- Job: holds a sweeper's side service door shut when its quarter-turn handle is locked.
- Datum: the handle spindle's axis. The spindle ends in a 7 mm square, 3.8 mm long, beyond a 10 mm round shoulder. An M5 screw with a 10 mm washer goes into its end.
- Locked, it bears behind a fixed stop plate that lies from 30 to 41 mm to one side of the axis. The plate's inner face is 0.1 mm outside the spindle's shoulder.
- Turned 90° to open, it must pass a rubber seal 15 mm from the axis on that side.
- Load: a 100 N pull on the locked door, taken at the stop.
- Rain, road dust and hosing.
- 200 a year.

A flat finger does the whole job, so it is laser-cut from 4 mm stainless 304 and tumbled. It needs no bend, since the spindle's shoulder already lies level with the stop.

- A 7.2 mm square hole slides over the 7 mm spindle. The plate is 0.2 mm thicker than the square is long, so the end screw clamps the cam and not the spindle.
- The long end reaches 44 mm, 3 mm past the stop's far edge.
- The width is 18 mm. Turned open, it takes 9 mm to each side and passes the seal at 15 mm.
- Strength at the hole: 100 N × 32 mm = 3.2 N·m on two strips, 10.8 mm wide together and 4 mm thick. That gives 111 MPa, about half of yield.
- Corners are rounded to 4 mm for the hands that reach in.

The part in CadQuery (millimetres):

```python
"""Latch cam."""

import cadquery as cq


def block(x0, x1, y0, y1, z0, z1, r=0):
    body = cq.Workplane("XY", origin=((x0 + x1) / 2, (y0 + y1) / 2, z0)).rect(x1 - x0, y1 - y0).extrude(z1 - z0)
    return body.edges("|Z").fillet(r) if r else body


result = block(-44, 12, -9, 9, 0, 4, 4).cut(block(-3.6, 3.6, -3.6, 3.6, 0, 4))
```
